Where a waterjet's shaft enters the dry hull, one part must hold its bearings, keep the sea out and locate the motor. All lengths count from the front face of the plastic intake duct.

- Duct: bore 22 mm, 20 mm deep, printed and up to 0.2 mm off line; four M3 inserts on a 35 mm circle, at 45°.
- Shaft: 8 mm thick ahead of a shoulder 3 mm in front of the face; 10 mm from there to 22 mm behind it.
- Up to 15,000 rpm, with 300 N of thrust forward.
- Motor bell: 44 mm bore, overlapping from 3 to 14 mm ahead of the face; 41 mm bore beyond. Two M3 screws come in radially, 8.5 mm ahead, 22° each side of the top.
- A coupling starts 25 mm ahead.
- Seals and bearings must be replaceable from the dry side, and a leaking seal must not flood the bearings.
- Salt water; 200 a year.

Bearings, seals and motor must share one axis, so their seats and the 43.97 mm register are turned in one chucking, from 316 for the sea water.

The 21.4 mm spigot is 0.6 mm smaller than the duct's bore. The carrier is aligned on a mandrel and set in epoxy, and so ignores the duct's error.

Two 608 bearings fit the 8 mm shaft, in a 22 mm bore. The shaft's shoulder pushes them forward against a circlip, which takes the 300 N. Behind them, an 18 mm bore holds two 10 x 18 x 6 seals with 4 mm for grease between. Each bore is smaller than the one ahead, so everything comes out forwards.

The flange is 14 mm thick: 11 for the bell, and 3 left free for a 2 mm weep hole at the bottom, between seals and bearings. The barrel ahead is 28 mm across, which clears the screw heads by 0.75 mm, and ends 4 mm short of the coupling.

The model, in FreeCAD:

```python
"""Bearing carrier."""

import math
import FreeCAD as App
import Part
from FreeCAD import Vector

SIDES = {1: "port", -1: "starboard"}


def half_section(*points):
    """A profile of (radius, z) points, to revolve about Z."""
    corners = [Vector(r, 0, z) for r, z in points]
    return Part.Face(Part.makePolygon(corners + corners[:1]))


CLEAR = {3: 3.4, 4: 4.5, 5: 5.5, 8: 9}  # holes that screws pass through
BEARING_OD, BEARING_W = 22, 7  # 608
PUMP_PCD = 75
PUMP_SCREWS = [(PUMP_PCD / 2 * math.cos(a), PUMP_PCD / 2 * math.sin(a)) for a in (math.radians(45 + 90 * k) for k in range(4))]
NOSE_Y, CARRIER_D, CARRIER_PCD, CARRIER_T, BARREL_D, BARREL_L, CARRIER_SPIGOT, CARRIER_REACH = -160, 44, 35, 14, 28, 21, 22, 19
BEARING_Y, SEAL_OD, SEAL_W, SEAL_SEAT, GREASE_ROOM, WEEP_Z, WEEP_D = -177, 18, 6, 1, 4, -1.5, 2
CARRIER_SCREWS = [(x * CARRIER_PCD / PUMP_PCD, z * CARRIER_PCD / PUMP_PCD) for x, z in PUMP_SCREWS]
CHOCK = 0.6  # the room for that epoxy, on the diameter
MOUNT_SCREW_Z = -8.5
MOUNT_SCREW_ANGLE = 22
CLIP_GROOVE = (23, 1.1)  # DIN 472
SEAL_STOP, SEAL_LIP_D, RELIEF_D, MOUNT_PLAY = SEAL_SEAT + 2 * SEAL_W + GREASE_ROOM, 12, 19, 0.03
BEARING_SEAT = BEARING_Y - NOSE_Y + 2 * BEARING_W


def radial_hole(radius, depth, r, z, angle=0):
    """A drill that goes inward to a depth below the radius r, at an angle from +y, which is up."""
    a = math.radians(angle)
    outward = Vector(-math.sin(a), math.cos(a), 0)
    return Part.makeCylinder(radius, depth + 1, outward * (r - depth) + Vector(0, 0, z), outward)


spigot, flange, barrel, bore, clip = (CARRIER_SPIGOT - CHOCK) / 2, (CARRIER_D - MOUNT_PLAY) / 2, BARREL_D / 2, BEARING_OD / 2, BEARING_Y - NOSE_Y
profile = half_section((barrel - 0.5, -BARREL_L), (barrel, 0.5 - BARREL_L), (barrel, -CARRIER_T), (flange - 0.3, -CARRIER_T), (flange, 0.3 - CARRIER_T), (flange, 0), (spigot, 0), (spigot, CARRIER_REACH - 0.5),
                       (spigot - 0.5, CARRIER_REACH), (SEAL_LIP_D / 2, CARRIER_REACH), (SEAL_LIP_D / 2, SEAL_STOP), (SEAL_OD / 2, SEAL_STOP), (SEAL_OD / 2, SEAL_SEAT + 0.5), (RELIEF_D / 2, SEAL_SEAT),
                       (RELIEF_D / 2, BEARING_SEAT), (bore, BEARING_SEAT), (bore, clip), (CLIP_GROOVE[0] / 2, clip), (CLIP_GROOVE[0] / 2, clip - CLIP_GROOVE[1]), (bore, clip - CLIP_GROOVE[1]),
                       (bore, 0.5 - BARREL_L), (bore + 0.5, -BARREL_L))
carrier = profile.revolve(Vector(0, 0, 0), Vector(0, 0, 1), 360)
for x, y in CARRIER_SCREWS:
    carrier = carrier.cut(Part.makeCylinder(CLEAR[3] / 2, CARRIER_T + 2, Vector(x, y, -CARRIER_T - 1)))
for hand in SIDES:
    carrier = carrier.cut(radial_hole(1.5, 6.5, flange, MOUNT_SCREW_Z, hand * MOUNT_SCREW_ANGLE))
    carrier = carrier.cut(radial_hole(1.25, 8.5, flange, MOUNT_SCREW_Z, hand * MOUNT_SCREW_ANGLE))
carrier = carrier.cut(radial_hole(WEEP_D / 2, 15, flange, WEEP_Z, 180))  # what passes the seals drips out here, ahead of the bearings

result = carrier
Part.show(result)
```
